One cross shaft tilts two camera housings, one on each side of a robot's head. Positions are from its middle, left positive.

- Two 6005 bearings (25 × 47 × 12), inner faces at ±79.3 mm, need a stop inboard; 25 mm lip seals run outboard of them up to 99.3 mm.
- Worm wheel, bore 25 mm, with an 8 × 7 × 20 key centred at 16.5 mm, on top.
- Encoder ring, bore 25 mm, at 35.5 to 45.5 mm.
- Trip ring, bore 25.02 mm, at 69.5 to 77.5 mm; its M4 screw must lock it positively, 30° behind straight down.
- Housing flanges from ±100.5 to ±122.5 mm: bore 25 mm for 6 mm, then 20 mm with a 4 mm keyway on top. An M5 screw in each, at ±110.5 mm (left from the front, right from the rear), must hold it axially.
- Two 3.5 mm camera leads pass hidden from the head, between encoder and trip ring, to both housings.
- 19 N m peak; 3.5 kg a housing, centred at ±182 mm. Damp air; 200 a year.

The leads decide the form: the shaft is hollow, with a 12 mm bore, and a 10 × 20 mm slot at 59 mm lets them in. It is turned from 304 hollow bar, which does not rust under the seals, and both bearing seats are ground in one holding.

The body is nominally 25 mm throughout, so wheel and rings go on from the ends. The k5 bearing seats stand up to 0.011 mm over size, though, and a 25 H7 bore can be tight on them. Wheel and encoder ring are therefore warmed by 50 °C first, which opens even a steel bore by 0.013 mm. The trip ring, bored 0.02 mm over size, passes the seats cold. Circlip grooves inboard of the bearings serve as stops. At ±106.5 mm the shaft steps down to 20 mm stubs, and the flanges seat on these shoulders.

The bore leaves little wall under the keys. The stub key seats are therefore only 2.5 mm deep, which leaves 1.5 mm. If one housing jams, 19 N m / 10 mm = 1.9 kN presses on 2.5 × 10 mm, or 76 MPa, which 304 bears. At the lead slot the open tube sees about 28 MPa in torsion. The leads bend over the slot's edges whenever the shaft tilts, and sharp ones could cut their insulation, so these edges are rounded by 0.5 mm, outside and in the bore. With the slot 20 mm long, the rounding ends at 69.5 mm, where the trip ring begins.

Shallow holes take the tips of the flange screws, and a 4.2 mm hole takes the trip ring's screw as a pin. Neither then relies on friction.

The model, in build123d:

```python
"""Tilt shaft, from its middle: z points to the robot's left, x up and y to the front."""

import math
from build123d import *

SIDES = (-1, 1)
TIGHT = 0.004  # goes on the radius of a k5 bearing seat
TILT_Z = 882
HOOD_HALF = 79
GASKET_GAP = 0.8
COVER_X = HOOD_HALF + GASKET_GAP
SHIM_T = 0.5  # DIN 988 shims, chosen in steps of 0.05, take the end play out of the tilt shaft
CLIP_X = COVER_X - SHIM_T
TILT_BEARING = (25, 47, 12)
SHAFT_R, SHAFT_BORE_R, STUB_R = 12.5, 6, 10
WHEEL_KEY = 8
WHEEL_KEY_L = 20
WHEEL_KEY_DEEP = 4
STUB_KEY = 4
STUB_KEY_L = 14
STUB_KEY_DEEP = 2.5
TILT_WORM_X = 24
TILT_RANGE = (-30, 90)
TRIP_X = 69.5
TRIP_T = 8
TILT_SWING = (TILT_RANGE[1] - TILT_RANGE[0]) / 2
OPTIC_X = 182
TUBE_FLAT = 67.5
TUBE_PAD = 8
FLANGE_R = 32
FLANGE_T = 14
FLANGE_SHOULDER = 6
FLANGE_L = FLANGE_T + TUBE_PAD


def seat(point, normal, across=None):
    """A place whose z points along the normal: out of a hole's mouth, or toward a screw's head."""
    return Plane(point, x_dir=across, z_dir=normal).location


def sunk(places, depth):
    return [place * Pos(0, 0, -depth) for place in places]


def both(value):
    return (-value, value)


def chamfered(profile):
    """Plain corners of a profile; a third number is that corner's chamfer."""
    points = []
    for before, corner, after in zip(profile[-1:] + profile[:-1], profile, profile[1:] + profile[:1]):
        if len(corner) == 2:
            points.append(corner)
            continue
        for other in (before, after):
            share = corner[2] / math.dist(corner[:2], other[:2])
            points.append(tuple(a + (b - a) * share for a, b in zip(corner[:2], other[:2])))
    return points


def outline(points, plane=Plane.XY, radius=0):
    """A sketch of straight lines, wound so that it extrudes along the plane's normal."""
    points = chamfered(list(points))
    if sum(a[0] * b[1] - a[1] * b[0] for a, b in zip(points, points[1:] + points[:1])) < 0:
        points.reverse()
    with BuildSketch(plane) as sketch:
        Polygon(*points, align=None)
        if radius:
            fillet(sketch.vertices(), radius)
    return sketch.sketch


def rounds(places, profile, mode):
    """Revolves a profile of (radius, height) about each place's z."""
    solid = Solid.revolve(outline(profile, Plane.XZ).face(), 360, Axis.Z)
    add([solid.moved(place) for place in places], mode=mode)


def drill_blind(places, d, depth):
    rounds(places, [(0, 0), (d / 2, 0), (d / 2, -depth), (0, -depth - 0.3 * d)], Mode.SUBTRACT)


def slots(places, length, width, depth, mode=Mode.SUBTRACT):
    """Round-ended slots along each place's x."""
    with BuildSketch() as slot:
        SlotOverall(length, width)
    solid = Solid.extrude(slot.sketch.face(), (0, 0, -depth))
    add([solid.moved(place) for place in places], mode=mode)


FLANKS = [seat((0, 0, 0), (s, 0, 0), (0, s, 0)) for s in SIDES]  # right, left: z outward, y up
TILT_ENDS = [Pos(0, 0, TILT_Z) * flank for flank in FLANKS]
TILT_AXIS = seat((0, 0, TILT_Z), (1, 0, 0), (0, 0, 1))  # z along the shaft, x up
FLANGE_X = OPTIC_X - TUBE_FLAT - FLANGE_T
SHAFT_HALF = FLANGE_X + FLANGE_L
WHEEL_KEY_Z = -7.5  # the key's middle, from the middle of the teeth


def keyseat(z):
    """A seat for a worm wheel's key on the +x side of its shaft."""
    slots([seat((SHAFT_R + 1, 0, z), (1, 0, 0), (0, 0, 1))], WHEEL_KEY_L, WHEEL_KEY, WHEEL_KEY_DEEP + 1)


CLIP_GROOVE = [(SHAFT_R - 0.01, CLIP_X - 1.3), (11.95, CLIP_X - 1.3), (11.95, CLIP_X), (SHAFT_R + TIGHT, CLIP_X)]  # DIN 471
SHOULDER_X = FLANGE_X + FLANGE_SHOULDER
SHAFT_END = [*CLIP_GROOVE, (SHAFT_R + TIGHT, CLIP_X + TILT_BEARING[2]), (SHAFT_R - 0.01, CLIP_X + TILT_BEARING[2] + 1), (SHAFT_R - 0.01, SHOULDER_X, 0.8),
             (STUB_R - 0.005, SHOULDER_X), (STUB_R - 0.005, SHAFT_HALF, 0.5), (SHAFT_BORE_R, SHAFT_HALF, 1)]
TILT_SHAFT = SHAFT_END + [(p[0], -p[1], *p[2:]) for p in SHAFT_END[::-1]]
LEAD_SLOT_X, FLANGE_KEY_X = 59, (SHOULDER_X + SHAFT_HALF) / 2
LEAD_SLOT_L, LEAD_SLOT_ROUND = 20, 0.5  # the rounding ends where the trip ring begins
FLANGE_SET_SCREWS = [Rot(0, 0, turn) * seat((FLANGE_R, 0, 10), (1, 0, 0)) for turn in (90, 180)]  # on the key, and in a hole of the shaft
FLANGE_PIN_DEEP = 1.5
TRIP_R = 19
TRIP_SEAT = Pos(0, 0, TRIP_X) * Rot(0, 0, TILT_RANGE[0] + TILT_SWING)  # the trip ring has a lug opposite its screw, which stands upright at mid range
TRIP_SET_SCREW = seat((-TRIP_R, 0, TRIP_T / 2), (-1, 0, 0))

with BuildPart() as shaft:
    rounds([Rot(0, 0, 180)], TILT_SHAFT, Mode.ADD)  # turned, so that the surfaces' seam lies away from the lead slot's rounded edges
    keyseat(TILT_WORM_X + WHEEL_KEY_Z)
    for z in both(FLANGE_KEY_X):
        slots([seat((STUB_R + 1, 0, z), (1, 0, 0), (0, 0, 1))], STUB_KEY_L, STUB_KEY, STUB_KEY_DEEP + 1)
    pins = [TILT_AXIS.inverse() * end * Pos(0, 0, FLANGE_X) * FLANGE_SET_SCREWS[1] for end in TILT_ENDS]
    drill_blind(sunk(pins, FLANGE_R - STUB_R), 5.1, FLANGE_PIN_DEEP)  # a screw stands in each and holds its flange against the shoulder
    slots([seat((SHAFT_R + 1, 0, LEAD_SLOT_X), (1, 0, 0), (0, 0, 1))], LEAD_SLOT_L, 10, SHAFT_R)  # the camera leads go in here
    drill_blind(sunk([TRIP_SEAT * TRIP_SET_SCREW], TRIP_R - SHAFT_R), 4.2, 3.15)  # the trip ring's screw stands in here as a pin
    rims = [edge for edge in shaft.edges().filter_by(Axis.X, reverse=True) if abs(edge.center().Z - LEAD_SLOT_X) < LEAD_SLOT_L / 2 + LEAD_SLOT_ROUND]
    fillet(rims, LEAD_SLOT_ROUND)  # the leads bend over the slot's edges, outside and in the bore

result = shaft.part
```
